With the cabinet door open and the switchgear live, this part keeps the attendant's fingers off bare metal while he sees and works the switch. The datum is midway between the two lower supports, in the plane of their front faces.

- Supports: M6 studs 249 mm left and right, at heights 0 and 493.
- Live parts lie between heights 60 and 530, the nearest 22 mm behind the plane.
- Cables enter from below.
- The switch's underside is at height 125 to 126 and its top at 224 to 225. Its front is 0 to 5 mm behind the plane. It reaches from 87 mm left to 205 mm right, and its terminals start 68 mm right.
- Its controls lie between 87 mm left and 61 mm right. A stored handle beside them, out to 127 mm left, is pulled forward. All must stay free.
- No 12 mm finger may pass under the switch to its lower terminals.
- Above, a wiring duct has its underside at height 567 and its front 63 mm behind the plane.
- The side walls are 298 mm from the middle; fixings on them stand 14 mm in.
- 600 a year, up to 40 °C.

The guard must insulate, stay clear and survive knocks, so it is 4 mm polycarbonate. The sheet is cut flat, and its two folds are bent hot over simple forms, which suits 600 a year.

It is 536 mm wide and runs from 40 mm below the lower studs to 546 mm above them. Its sides end 30 mm from the walls, which leaves room for the fixings there. The top folds back 77 mm behind the plane, 14 mm past the duct's front. The 21 mm slit under the duct and the side gaps need a finger test.

The window's clear opening is 197 x 98 mm, so controls and handle pass. Its upper edge overlaps the switch by 3 to 4 mm and stands less than 5 mm in front of it. With the handle out, a gap of 48 x 98 mm stands open left of the switch. The nearest terminal is 155 mm further right, so an 80 mm finger ends 75 mm short of it. A hand pushed through could reach it: here the guard keeps out fingers, not a hand.

A plain lower edge would let a finger in under the switch. So that edge folds back 18 mm, with its top face 2 to 3 mm below the switch. Reliefs 4 mm wide at the lip's ends keep the bend from tearing the sheet.

Four 7 mm holes give the M6 studs 0.5 mm of play all round.

The model, in OpenSCAD:

```openscad
// Guard. Clear sheet, its top folded back under the lower duct and its window's lip under the switch; the origin is the middle of its lower edge.
// That is on its rear face, 40 below the brief's datum; y is up and z forward. GUARD_Z, GUARD_WINDOW and BRACKET_Z count heights from 160 below the datum.

$fn = 96;
eps = 0.01;

GUARD_W = 536;
GUARD_T = 4;
GUARD_Z = [120, 706];
GUARD_BEND = 8;
GUARD_RETURN = 81;
GUARD_WINDOW = [-135, 62, 275, 381];  // x from, to, height from, to; its upper and right edges lie less than 5 before the switch
GUARD_WINDOW_R = 3;
GUARD_LIP = 18;  // its lower edge folds back, 2 under the switch
GUARD_LIP_R = 4;
GUARD_RELIEF = 4;
BRACKET_X = 249;
BRACKET_Z = [160, 653];
BRACKET_HOLE = 7;

top = GUARD_Z[1] - GUARD_Z[0] - GUARD_T / 2;
x0 = GUARD_WINDOW[0];
x1 = GUARD_WINDOW[1];
root = GUARD_WINDOW[2] - GUARD_RELIEF - GUARD_Z[0];
lip = GUARD_WINDOW[2] + GUARD_LIP_R + GUARD_T / 2 - GUARD_Z[0];
high = GUARD_WINDOW[3] - GUARD_Z[0];

function arc(centre, r, from, to, steps = $fn / 4) =
    [for (i = [0:steps]) let (a = from + (to - from) * i / steps) centre + r * [cos(a), sin(a)]];

// The section of a sheet that runs from start to the middle of its fold, then down to end, with that inside radius.
module folded(start, fold, end, radius) {
    centre = [fold - GUARD_T / 2 - radius, -radius];
    polygon(concat(
        [[start, 0], [start, GUARD_T]],
        arc(centre, radius + GUARD_T, 90, 0),
        [[fold + GUARD_T / 2, end], [fold - GUARD_T / 2, end]],
        arc(centre, radius, 0, 90)
    ));
}

// Extrudes a section in y and z from one x to another.
module along_x(from, to) {
    translate([from, 0, 0])
        rotate([90, 0, 90])
            linear_extrude(to - from)
                children();
}

module window() {
    translate([x0, root, -eps])
        linear_extrude(GUARD_T + 2 * eps)
            offset(r = GUARD_WINDOW_R)
                translate([GUARD_WINDOW_R, GUARD_WINDOW_R])
                    square([x1 - x0 - 2 * GUARD_WINDOW_R, high - root - 2 * GUARD_WINDOW_R]);
}

module bracket_holes() {
    for (s = [-1, 1], z = BRACKET_Z)
        translate([s * BRACKET_X, z - GUARD_Z[0], -eps])
            cylinder(d = BRACKET_HOLE, h = GUARD_T + 2 * eps);
}

module guard() {
    difference() {
        along_x(-GUARD_W / 2, GUARD_W / 2)
            folded(0, top, GUARD_T - GUARD_RETURN, GUARD_BEND);
        window();
        bracket_holes();
    }
    along_x(x0 + GUARD_RELIEF, x1 - GUARD_RELIEF)
        folded(root - eps, lip, -GUARD_LIP, GUARD_LIP_R);
}

guard();
```
